Below the hard bumper of a cleaning robot there is a gap in which feet and cables could get caught. A soft edge is to close part of it.

Datum: the floor under the robot's centre; x right, y rear, mm.
- Bumper: wall 2.5 thick, lower edge at height 66. In plan its outside is 218 half width, with front arcs of 198 radius about ±20/−72, joined by a straight nose. It leans in by 1° upward. When struck, it slides back by up to 5.
- The edge should come down to about 50 above the floor, but not under 40, for sills and ramps.
- Two sensor beams cross it at x ±88, 14 wide and up to 57 high.
- A drawer comes out sideways behind y −117.
- The bumper must stay the outermost face.
- Scuffs, detergent, non-marking on skirting; 2,000 a year.

EPDM pressed in a mould gives the curved strip its shape in one piece. A flat strip would have to be forced round the nose and would buckle where it leans inward.

The strip is 2 mm thick at the top; below the wall it thins from 1.8 mm to 1.4 mm at the foot. Its upper 7 mm lie against the inside of the bumper's wall, following its lean, and give the adhesive a band all the way round. Below the wall it drops 20 mm to a height of 46 mm and leans in by 10 mm on the way. So the bumper's wall meets a door frame first, and the rubber only folds back when something low gets under it.

Two notches, 20 mm wide at the foot and open up to 62 mm, leave the sensor beams free with at least 2 mm on each side. Both ends stop at y −122, 5 mm ahead of the drawer's path, although the bumper itself may run further back. A bumper that is pushed right in uses up these 5 mm, so the drawer is pulled out only while the bumper is free.

The model, in CadQuery:

```python
"""Bumper lip."""

import math
import cadquery as cq

THIN = 2.5
BUMPER_R, BUMPER_X, BUMPER_Y = 218, 20, -72  # half width, and the centres of its two arcs
BUMPER_END_Y = -91
HEM_Z, LIP_Z, LIP_TUCK = 66, 46, 10  # lower edge of the covers, and the rubber lip under it
LIP_END_Y, LIP_NOTCH_W, LIP_NOTCH_Z = -122, 18, 62  # it leaves room for the debris box, and for the front drop sensors' beams
BUMPER_TAB_Y = -240
DROP_X = 88
SIDES = (1, -1)


def sin(angle):
    return math.sin(math.radians(angle))


def cos(angle):
    return math.cos(math.radians(angle))


def tan(angle):
    return math.tan(math.radians(angle))


def outline(r, z):
    """The front of the plan at half width r, closed straight across the centres of its arcs."""
    nose = r - BUMPER_X
    return (
        cq.Workplane("XY", origin=(0, 0, z))
        .moveTo(-r, BUMPER_Y)
        .threePointArc(
            (-BUMPER_X - nose * cos(45), BUMPER_Y - nose * sin(45)),
            (-BUMPER_X, BUMPER_Y - nose),
        )
        .lineTo(BUMPER_X, BUMPER_Y - nose)
        .threePointArc(
            (BUMPER_X + nose * cos(45), BUMPER_Y - nose * sin(45)),
            (r, BUMPER_Y),
        )
        .close()
        .val()
    )


BUMPER_END = cq.Plane(origin=(0, BUMPER_END_Y, HEM_Z), xDir=(1, 0, 0), normal=(0, cos(1.5), sin(1.5)))


def lip_body(inset):
    rows = [(LIP_Z - inset / 2, LIP_TUCK + THIN), (HEM_Z, THIN), (HEM_Z + 7 + inset / 2, THIN)]
    wires = [outline(BUMPER_R - more - inset - max(z - HEM_Z, 0) * tan(1) - 0.05, z) for z, more in rows]
    return cq.Workplane(obj=cq.Solid.makeLoft(wires, True))


def lip_notches():
    return (
        cq.Workplane("XY", origin=(0, 0, LIP_Z - 1))
        .pushPoints([(s * DROP_X, BUMPER_TAB_Y) for s in SIDES])
        .rect(LIP_NOTCH_W + 2, 50)
        .extrude(LIP_NOTCH_Z - LIP_Z + 1, taper=3)
    )


behind = (
    cq.Workplane(BUMPER_END)
    .workplane(offset=LIP_END_Y - BUMPER_END_Y)
    .rect(3 * BUMPER_R, BUMPER_R)
    .extrude(100)
)

result = lip_body(0).cut(lip_body(2)).cut(lip_notches()).cut(behind)
```
